A roll-up door winds its slatted curtain onto a tube over the opening. Design the tube.

At each end a steel stub enters it with a spigot 99.9 mm across and 20 long. The stubs' shoulders are 3890 apart, and the bearings that carry them 4.0 m apart. The curtain with its bottom bar weighs 57 kg, spread over the length, and its top slat is riveted to the tube. Wound up it adds about 61 mm all round, and the hood has room for a roll 290 across.

The drive turns the tube with up to 130 N m. It must not sag more than 3 mm, or the slats run askew in their guides. It hangs in damp air. 20 a year.

Sag decides this tube. The spigots fix its bore at 100 and the shoulders its length at 3890, so only the wall is free.

I take stock steel tube 108 x 4 in S235. It weighs 40 kg itself, so with the curtain it carries 950 N. Over 4.0 m it sags 5 × 950 × 4000³ / (384 × 210,000 × 1.77 × 10⁶) = 2.1 mm. A 2 mm wall would sag 3.6 mm and fail. The stress is only 950 × 4000 / 8 / 32,800 = 14 MPa, and 130 N m of torque adds about 2.

Stock tube may be out by 1% across and 10% in the wall, so its bore can miss 100 by more than 1 mm either way, and a 99.9 spigot won't enter every tube. Measure each tube first, and turn its stubs' spigots 0.1 under the bore found.

A plain tube would give the top slat's rivets no hold. So this one has 13 holes of 4.9 in a line along one side, 300 apart, for closed-end blind rivets of 4.8, which keep the damp out of the tube. Before it is painted, lay the slat along it and drill both together, so that their holes meet. At a hole's edge the bending stress trebles to 42 MPa and the torque adds about 8, far below the 235 at which S235 yields.

The tube is sawn square, the stubs are welded in, and the whole is painted. Rolled up, it is 230 across, which leaves 30 mm all round in the hood.

The part in FreeCAD (millimetres):

```python
"""Roll tube."""

import FreeCAD as App
import Part
from FreeCAD import Vector

ROLL_TUBE = (108, 4)
ROLL_HALF = 1945
RIVET_HOLE_D, RIVETS = 4.9, [(0, 300 * (k - 6)) for k in range(13)]  # for the curtain's top slat, drilled together with it; x and z

bore = ROLL_TUBE[0] - 2 * ROLL_TUBE[1]
outside = ROLL_TUBE[0]
z0 = -ROLL_HALF
z1 = ROLL_HALF

tube = Part.makeCylinder(outside / 2, z1 - z0, Vector(0, 0, z0))
tube = tube.cut(Part.makeCylinder(bore / 2, z1 - z0, Vector(0, 0, z0)))

holes = [Part.makeCylinder(RIVET_HOLE_D / 2, outside / 2 + 1, Vector(x, 0, z), Vector(0, -1, 0))
         for x, z in RIVETS]  # through one wall only
tube = tube.cut(Part.makeCompound(holes))

result = tube
Part.show(result)
```
